Each of the two fingers on a robot's gripper swings on a pin that turns with it. Design that pin.

Distances in mm from the pin's middle, the same on both sides:
- Worm wheel, 9.6 wide, and a finger plate on each side of it: together they reach to 9. All have a 12 bore with a keyway for one square-ended key, 4 × 4 × 18, which also lies between −9 and 9.
- A shim on one side and a disc spring on the other close off the key's ends, from 9 to 10.
- Bronze bushes with a 12 bore, from 10 to 19. The pin turns in them and mustn't stand out beyond them.

The finger's drive gives 15 Nm at its peak. Wheel and cutting blade then load the pin with about 1000 N between the bushes. It turns slowly, through 49 degrees. 20 a year.

Between the bushes' middles the span is 29 mm, so 1000 N bends the pin with at most 1000 × 29 / 4 = 7.3 Nm. A plain 12 mm section would see 43 MPa, and with a quarter lost to the keyseat about 57 MPa. 42CrMo4 takes that easily and runs well in bronze.

The pin is 38 mm long, flush with the bushes, and 11.97 mm in diameter, so that it turns freely and slides through wheel and plates. It needs no head, clip or thread. The key sits in the pin's keyseat and can't move along it, while shim and spring hold the key's ends. So the key keeps the pin in place.

For that the keyseat must fit a square-ended key. A cutter leaves round ends, so I mill it 22 mm long: 18 mm straight for the key, and 2 mm at each end for the rounds. It is 2.5 mm deep. The rest is turned and parted off from bar.

The model, in FreeCAD:

```python
"""Finger pin."""

import FreeCAD as App
import Part
from FreeCAD import Vector

TIGHT = 0.01  # interference of a ring, N7 in its housing and m5 on its shaft
SMALL_WORM = dict(m=1, d=16, journal=12 + TIGHT, shoulder=21, end=27, thread=20, bore=6)
SMALL_WHEEL = dict(worm=SMALL_WORM, teeth=44, width=9.6, bore=12, centres=30, phase=0.25)
KEYS = {25: (8, 7, 4, 3.3), 45: (8, 7, 4, 3.3), 14: (5, 5, 3, 2.3), 12: (4, 4, 2.5, 1.8), 10: (3, 3, 1.8, 1.4), 8: (2, 2, 1.2, 1), 6: (2, 2, 1.2, 1)}
GRIP_NOSE = (34, 30)
KNUCKLE_T = 4
FINGER_T = 4.2
FINGER_GAP = SMALL_WHEEL["width"]


def keyseat(shaft, d, z, length, side=1):
    """A milled keyseat on the +x or -x side of a shaft along z."""
    width, _, sink, _ = KEYS[d]
    x = side * (d / 2 - sink)
    r = width / 2
    low, high = z - length / 2, z + length / 2
    slot = Part.Wire([
        Part.LineSegment(Vector(x, r, low + r), Vector(x, r, high - r)).toShape(),
        Part.Arc(Vector(x, r, high - r), Vector(x, 0, high), Vector(x, -r, high - r)).toShape(),
        Part.LineSegment(Vector(x, -r, high - r), Vector(x, -r, low + r)).toShape(),
        Part.Arc(Vector(x, -r, low + r), Vector(x, 0, low), Vector(x, r, low + r)).toShape(),
    ])
    return shaft.cut(Part.Face(slot).extrude(Vector(side * (sink + 1), 0, 0)))


def turned(start, d, end, lead_in=0.5):
    """A plain turned pin along z, with a lead-in at each end."""
    r = d / 2
    section = Part.makePolygon([
        Vector(0, 0, start),
        Vector(r - lead_in, 0, start),
        Vector(r, 0, start + lead_in),
        Vector(r, 0, end - lead_in),
        Vector(r - lead_in, 0, end),
        Vector(0, 0, end),
        Vector(0, 0, start),
    ])
    return Part.Face(section).revolve(Vector(0, 0, 0), Vector(0, 0, 1), 360)


FINGER_KEY = round(FINGER_GAP + 2 * FINGER_T)

end = GRIP_NOSE[1] / 2 + KNUCKLE_T
# its square-ended key lies between shim and spring, and so holds it in
part = turned(-end, 11.97, end, lead_in=0.3)
part = keyseat(part, 12, 0, FINGER_KEY + 4)

result = part
Part.show(result)
```
